When a 45 g toy quadcopter drifts into a flat wall at 0.5 m/s, this part has to meet the wall before the propeller does, and must not touch the blades itself. Measured from the motor axis and the arm's flat top, the propeller sweeps a 55 mm circle with its lowest edge 8.7 mm up and its blade middle 10.3 up; a 9 mm collar, spreading to 10.8 at its root, rises round the axis. The arm offers two sockets, 1.4 mm wide and 2.1 deep, 5.9 mm from the axis at ±126° from the outward direction, and a 0.95 mm pilot hole 6.6 mm outward for a 1.2 x 4 screw with a 2.3 mm head, and the collar's root is cut away round them, 2.3 mm wide at the sockets and 3.6 at the hole; 800,000 pieces are needed a year, each light enough not to cost flight time.

One bump carries ½ × 0.045 × 0.5² = 5.6 mJ, which I let the part absorb by bending. PP suits that, and it moulds in one piece with a parting that climbs along the strut.

The rim is a 60° arc at blade height, 1.2 mm wide and 2.3 high in the middle, slimming towards 2.7 mm beads that blunt its ends. It clears the blade tips by 7.4 mm in the middle and 6.2 at the beads. Because the rim stands over 9 mm above the strut's root, a knock lifts the strut; so the strut stays low and passes more than 4 mm under the tips. I estimate that this holds to 0.6 m/s, to be tested. Harder knocks fold it into the blades.

That estimate is for a bump in line with the strut. Nose first, the wall stands at 45° to two arms, and each guard takes 2.8 mJ. This is what keeps the rim short. A 120° arc would meet that wall some 25 mm round from the strut and give about 12 mm/N there, so after roughly 0.5 mJ its bead would have used up its 5 mm and touch the blades: it would fail such a bump from about 0.2 m/s. With the 60° arc the wall bears on the beads, which give about 4 mm/N: √(2 × 2.8 × 4) = 4.7 mm, of the 6.2 mm they have to the tips. Towards that wall the beads stand 7.2 mm ahead of the propeller, so the wall stays clear of it too. This bump belongs in the test too.

A C-shaped clip, 9.8 mm inside, surrounds the collar and joins two posts and a screw eye. Those three rest on the arm, and 1.2 mm pegs stop the guard from turning about its screw.

The part in FreeCAD (millimetres):

```python
"""Guard. About the motor axis, the strut along +x, the arm's flat top at z = POD_TOP (23.3). Strut and rim are springs: the strut stays under the blades in a bump of 0.6 m/s in line with it; in a harder crash they fold, and the controller stops the motors. Nose first, the wall bears on the rim's beads; a much longer rim would bend into the blades there."""

import math
import FreeCAD as App
import Part
from FreeCAD import Vector

SEAM = 19
POD_CROWN = 4.3
POD_TOP = SEAM + POD_CROWN
CLIP_IN, CLIP_OUT, CLIP_Z, CLIP_H, CLIP_HALF = 4.9, 6.6, POD_TOP + 0.3, 1.5, 126
PEG_R, POST_D, POST_TOP, PEG_D, PEG_L = 5.9, 2.1, 25.9, 1.2, 1.8
GUARD_SCREW_R = 6.6
GUARD_SCREW_D = 1.2
EYE_D = 3.9
EYE_WELL = 2.5
EYE_TOP = 25.8
EYE_FLOOR = 1.2
RIM_R, RIM_CENTRE, RIM_Z, RIM_HALF, BEAD_D = 32, 3.5, 33.8, 30, 2.7
RIM_W, RIM_H, RIM_END_H = 1.2, 2.3, 1.5
STRUT_ROWS = [(7, 24.5, 3.6, 2.1), (11, 24.3, 3.6, 2.3), (15, 24.4, 3.2, 2.3), (19, 24.9, 2.9, 2.1), (23, 25.9, 2.9, 1.9), (27, 27.4, 3.4, 1.7), (31, 29.9, 4.8, 1.6), (35.2, RIM_Z, 7.0, 1.4)]


def turned(*outline, angle=360):
    """A body turned about z from (radius, z) corners; a pair of points is an arc through the first to the second."""
    edges = []
    here = Vector(outline[0][0], 0, outline[0][1])
    for step in (*outline[1:], outline[0]):
        if isinstance(step[0], tuple):
            middle, end = [Vector(r, 0, z) for r, z in step]
            edges.append(Part.Arc(here, middle, end).toShape())
        else:
            end = Vector(step[0], 0, step[1])
            edges.append(Part.LineSegment(here, end).toShape())
        here = end
    return Part.Face(Part.Wire(edges)).revolve(Vector(0, 0, 0), Vector(0, 0, 1), angle)


def cap(radius, base, apex):
    """The arc of a spherical cap for turned(), from its rim to the axis."""
    rise = apex - base
    ball = (radius**2 + rise**2) / (2 * rise)
    half = math.atan2(abs(rise), radius)
    return ((abs(ball) * math.sin(half), apex - ball * (1 - math.cos(half))), (0, apex))


def peg_places():
    return [(PEG_R * math.cos(math.radians(a)), PEG_R * math.sin(math.radians(a))) for a in (CLIP_HALF, -CLIP_HALF)]


def ellipse(centre, major, minor):
    """An elliptical wire from its centre and two half-axis vectors."""
    return Part.Wire(Part.Ellipse(centre + major, centre + minor, centre).toShape())


clip = turned((CLIP_IN, CLIP_Z), (CLIP_OUT, CLIP_Z), (CLIP_OUT, CLIP_Z + CLIP_H), (CLIP_IN, CLIP_Z + CLIP_H), angle=2 * CLIP_HALF)
clip = clip.makeFillet(0.5, [e for e in clip.Edges if isinstance(e.Curve, Part.Circle)])
clip.rotate(Vector(0, 0, 0), Vector(0, 0, 1), -CLIP_HALF)

# posts, with pegs that enter the shell
post = turned((0, POD_TOP - PEG_L), (PEG_D / 2 - 0.2, POD_TOP - PEG_L), (PEG_D / 2, POD_TOP - PEG_L + 0.3), (PEG_D / 2, POD_TOP), (POST_D / 2, POD_TOP), (POST_D / 2, POST_TOP - 0.7),
              cap(POST_D / 2, POST_TOP - 0.7, POST_TOP))
posts = [post.translated(Vector(x, y, 0)) for x, y in peg_places()]

sections = []
for along, z, width, thick in STRUT_ROWS:
    sections.append(ellipse(Vector(along, 0, z), Vector(0, -width / 2, 0), Vector(0, 0, -thick / 2)))
strut = Part.makeLoft(sections, True, False, False, 8)

sections = []
for angle in range(-RIM_HALF, RIM_HALF + 1, 10):  # the rim slims toward its beads
    out = Vector(math.cos(math.radians(angle)), math.sin(math.radians(angle)), 0)
    height = RIM_H + (RIM_END_H - RIM_H) * (angle / RIM_HALF) ** 2
    sections.append(ellipse(Vector(RIM_CENTRE, 0, RIM_Z) + out * RIM_R, Vector(0, 0, height / 2), out * (-RIM_W / 2)))
rim = Part.makeLoft(sections, True, False, False, 8)

beads = []
for angle in (-RIM_HALF, RIM_HALF):
    a = math.radians(angle)
    beads.append(Part.makeSphere(BEAD_D / 2, Vector(RIM_CENTRE + RIM_R * math.cos(a), RIM_R * math.sin(a), RIM_Z)))

# eye for the screw, chamfered to clear the collar's root
eye = turned((0, POD_TOP), (EYE_D / 2 - 0.3, POD_TOP), (EYE_D / 2, POD_TOP + 0.35), (EYE_D / 2, EYE_TOP), (0, EYE_TOP))
eye.translate(Vector(GUARD_SCREW_R, 0, 0))

guard = clip.multiFuse(posts + [strut, rim] + beads + [eye])
hole = Part.makeCylinder(GUARD_SCREW_D / 2 + 0.1, EYE_TOP - POD_TOP + 1, Vector(GUARD_SCREW_R, 0, POD_TOP - 1))
well = Part.makeCylinder(EYE_WELL / 2, EYE_TOP - POD_TOP - EYE_FLOOR + 1, Vector(GUARD_SCREW_R, 0, POD_TOP + EYE_FLOOR))
guard = guard.cut(hole.fuse(well)).removeSplitter()

result = guard
Part.show(result)
```
